The left shoulder of a block-built toy bird: it plugs onto the side of the chest and carries a wing. The grid is 16 mm, and the block fills three cells in a row, 16 mm deep and wide. Datum: its centre, x along the row, z outward to the wing.

- Chest side (z = -8): three studs, 4 mm long and 4.84 mm across their lands, enter at x = -16, 0 and 16.
- Wing side (z = 8): the wing's socket, 4.8 mm across and 4.2 mm deep, sits at x = 0. Other models use x = ±16 too.
- Other models also plug sockets onto the long edge y = 8, at each cell, and onto both ends. They plug studs into the edge y = -8 at each cell, and from either face into four 4.8 mm through holes at x = ±8, y = ±3.5.
- A child pulls the wing off at up to 10 N; the shoulder must stay on.
- 20,000 a year.

The shoulder must outlast the wing in a pull. Three chest studs hold at least 3 x 6 = 18 N, against 10 N for the wing's one.

It is moulded in ABS, with four side cores for the edges. A solid 16 mm block would sink badly. Three 4.8 mm holes therefore run 14 mm deep from the chest side and leave 2 mm under the outer studs. Three-cornered windows round them, open right through, leave outer walls of 1.7 mm at the faces and 1.9 mm in the middle. The sides taper by 1° both ways from the middle.

Eight hollow studs serve the outer face, one long edge and both ends; three sockets serve the other edge. On the outer face the studs' gripping lands lie across the row, so a small error of pitch jams nothing. Grooves 4 mm wide and 1.2 mm deep cross both faces between the cells.

CAD program (build123d, mm):

```python
"""Eight-stud block."""

import math
from build123d import *

CELL = 16  # grid pitch, and the width of every block
FLAT = 8  # thickness of the flat blocks
HOLE = 4.8  # every hole and socket
GRIP = 0.04  # interference across the two lands of a stud
STUD_LAND, STUD_EASE = 15, 0.08  # degrees that a land spans; depth of the easing between the lands
STUD_L = 4
STUD_BORE = 2.8
SOCKET_L = 4.2
LEAD = 0.3  # lead-in chamfer of studs and holes
EDGE = 0.25  # broken edge of a block
CORNER = 0.5
DRAFT = 1
SLOPE = math.tan(math.radians(DRAFT))
SEAT = 2.9  # length of a gripping face that runs along the mould's pull
PAIR = 7  # the two holes between neighbouring cells
WINDOW_OUT = 6.2  # from a cell's middle to the outer wall
WINDOW_IN = 4.6  # from a cell's middle to the wall of the paired holes
WINDOW_R = 0.3
DIAMOND = 6.8  # half diagonal of the diamond round a main hole
NOTCH_W, NOTCH_DEEP = 4, 1.2  # grooves across both faces, between the cells
ARM, BEND = 24, 55  # bent beam
TRIANGLE_H = CELL * math.sin(math.radians(60))
WALL = 2
UP = (Align.CENTER, Align.CENTER, Align.MIN)
DOWN = (Align.CENTER, Align.CENTER, Align.MAX)


def drafted(outline, root, tip, mode=Mode.ADD, draft=DRAFT):
    """Extrudes the outline from height root to height tip, narrowing toward the tip."""
    bodies = [Solid.extrude(face, (0, 0, abs(tip - root))) for face in outline.faces()]
    bodies = [body.draft(body.faces().sort_by(Axis.Z)[1:-1], Plane.XY, draft) for body in bodies]
    add([(body if tip > root else body.mirror(Plane.XY)).moved(Pos(0, 0, root)) for body in bodies], mode=mode)


def turned(profile):
    """A round body about z from its (radius, height) profile."""
    with BuildPart(mode=Mode.PRIVATE) as body:
        with BuildSketch(Plane.XZ):
            Polygon(*profile, align=None)
        revolve(axis=Axis.Z)
    return body.part


def pads(length, width, places=((0, 0),), radius=0):
    with BuildSketch(mode=Mode.PRIVATE) as outline:
        with Locations(*places):
            RectangleRounded(length, width, radius) if radius else Rectangle(length, width)
    return outline.sketch


def hole_tool(diameter, depth, seat=SEAT):
    """A hole from z = 0 downward: a lead-in, a parallel seat."""
    r, knee = diameter / 2, LEAD + seat
    floor = [(r - (depth - knee) * SLOPE, -depth), (r, -knee)] if depth > knee + 0.5 else [(r, -depth)]
    return turned([(0, -depth), *floor, (r, -LEAD), (r + LEAD + 0.1, 0.1), (0, 0.1)])


STUD_R = (HOLE + GRIP) / 2


def solid_stud(length, seat):
    """Parallel for the length of its seat and tapered beyond. Two flatter arcs ease it, so that only a land at each end of x keeps the full diameter."""
    waist, edge = STUD_R - STUD_EASE, STUD_R * math.sin(math.radians(STUD_LAND / 2))
    shift = (STUD_R ** 2 - waist ** 2) / (2 * (waist - edge))
    skin = lambda r: turned([(0, -0.2), (r, -0.2), (r, seat), (r - 0.04, length - LEAD), (r - LEAD, length), (0, length)])
    with BuildPart(mode=Mode.PRIVATE) as stud:
        add(skin(STUD_R))
        for side in (-1, 1):
            add(Pos(0, side * shift) * Rot(0, 0, side * 90) * skin(waist + shift), mode=Mode.INTERSECT)
    return stud.part


def hollow_stud(length):
    with BuildPart(mode=Mode.PRIVATE) as stud:
        add(solid_stud(length, length - STUD_L + SEAT))
        Cone(STUD_BORE / 2 - length * SLOPE, STUD_BORE / 2, length, align=UP, mode=Mode.SUBTRACT)
    return stud.part


def slanted_stud(slant):
    """Its hollow is a cone, wide enough for a side core that draws at that angle to the stud"""
    tip = 0.3
    with BuildPart(mode=Mode.PRIVATE) as stud:
        add(solid_stud(STUD_L, SEAT))
        with Locations((0, 0, STUD_L)):
            Cone(tip, STUD_BORE / 2, (STUD_BORE / 2 - tip) / math.tan(math.radians(slant + DRAFT)), align=DOWN, mode=Mode.SUBTRACT)
    return stud.part


STUD = hollow_stud(STUD_L)
ROW_STUD = Rot(0, 0, 90) * STUD  # for a row along x: the lands lie across it, so an error of pitch jams nothing
SLANTED = {"bent": 90 - BEND, "triangle": 30}  # degrees between these blocks' edge studs and their side cores
FLAT_HOLE = turned([(0, -FLAT / 2), (HOLE / 2, -FLAT / 2), (HOLE / 2, SEAT - FLAT / 2), (HOLE / 2 + 0.06, -EDGE), (HOLE / 2 + LEAD + 0.1, 0.1), (0, 0.1)])  # half of a flat block's hole
SOCKET = hole_tool(HOLE, SOCKET_L, SOCKET_L)


def facing(x, y, angle, z=0):
    """A place on a block's edge; its z points out of the block, at that angle from x."""
    return Location(Plane((x, y, z), x_dir=(0, 0, 1), z_dir=(math.cos(math.radians(angle)), math.sin(math.radians(angle)), 0)))


def cells(count):
    return [(k - (count - 1) / 2) * CELL for k in range(count)]


def pairs(count):
    return [(x, side * PAIR / 2) for x in cells(count - 1) for side in (-1, 1)]


def edge_row(count, side):
    return [facing(x, side * CELL / 2, side * 90) for x in cells(count)]


def end(count, side):
    return [facing(side * count * CELL / 2, 0, 90 - side * 90)]


BENT_TIP = (ARM + ARM * math.cos(math.radians(BEND)), ARM * math.sin(math.radians(BEND)))
EDGES = {
    "four studs": (edge_row(3, 1) + end(3, 1), edge_row(3, -1) + end(3, -1)),
    "seven studs": (edge_row(3, 1) + edge_row(3, -1) + end(3, 1), end(3, -1)),
    "six studs": (edge_row(3, 1), edge_row(3, -1) + end(3, 1) + end(3, -1)),
    "eight studs": (edge_row(3, 1) + end(3, 1) + end(3, -1), edge_row(3, -1)),
    "double": (edge_row(2, 1) + edge_row(2, -1) + end(2, 1), end(2, -1)),
    "single": ([], edge_row(1, 1) + edge_row(1, -1) + end(1, 1) + end(1, -1)),
    "bent": ([facing(*BENT_TIP, BEND)], [facing(0, 0, 180)]),
    "triangle": ([facing(side * CELL / 4, TRIANGLE_H / 2, 90 - side * 60) for side in (-1, 1)], [facing(0, 0, -90)]),
}


def half_block(part, outline, height):
    """The upper half of a block's body, drafted from the parting plane, its edge broken."""
    drafted(outline, 0, height / 2)
    chamfer(part.edges().group_by(Axis.Z)[-1], EDGE)


def face_holes(places, height):
    with Locations(*[(x, y, height / 2) for x, y in places]):
        add(FLAT_HOLE if height <= FLAT else hole_tool(HOLE, height / 2), mode=Mode.SUBTRACT)


def edge_fittings(kind, socket=SOCKET):
    studs, sockets = EDGES[kind]
    if studs:
        with Locations(*studs):
            add(slanted_stud(SLANTED[kind]) if kind in SLANTED else STUD)
    with Locations(*sockets):
        add(socket, mode=Mode.SUBTRACT)


def diamond_windows(count):
    """Four three-cornered windows round each main hole."""
    with BuildSketch(mode=Mode.PRIVATE) as windows:
        for x in cells(count):
            for way in (-1, 1):
                reach = WINDOW_OUT if way * x == cells(count)[-1] else WINDOW_IN
                corners = [(DIAMOND - WINDOW_OUT, WINDOW_OUT), (reach, DIAMOND - reach), (reach, WINDOW_OUT)]
                for side in (-1, 1):
                    Polygon(*[(x + way * u, side * v) for u, v in corners[::way * side]], align=None)
        fillet(windows.vertices(), WINDOW_R)
    return windows.sketch


kind = "eight studs"

with BuildPart() as block:
    half_block(block, pads(3 * CELL, CELL, radius=CORNER), CELL)
    drafted(diamond_windows(3), CELL / 2, 0, Mode.SUBTRACT)
    drafted(pads(NOTCH_W, 2 * CELL, [(x, 0) for x in cells(2)]), CELL / 2, CELL / 2 - NOTCH_DEEP, Mode.SUBTRACT)
    face_holes(pairs(3), CELL)
    mirror(about=Plane.XY)
    with Locations(*[(x, 0, CELL / 2) for x in cells(3)]):
        add(ROW_STUD)
    with Locations(*[Location((x, 0, -CELL / 2), (180, 0, 0)) for x in cells(3)]):
        add(hole_tool(HOLE, CELL - WALL), mode=Mode.SUBTRACT)
    edge_fittings(kind)

result = block.part
```
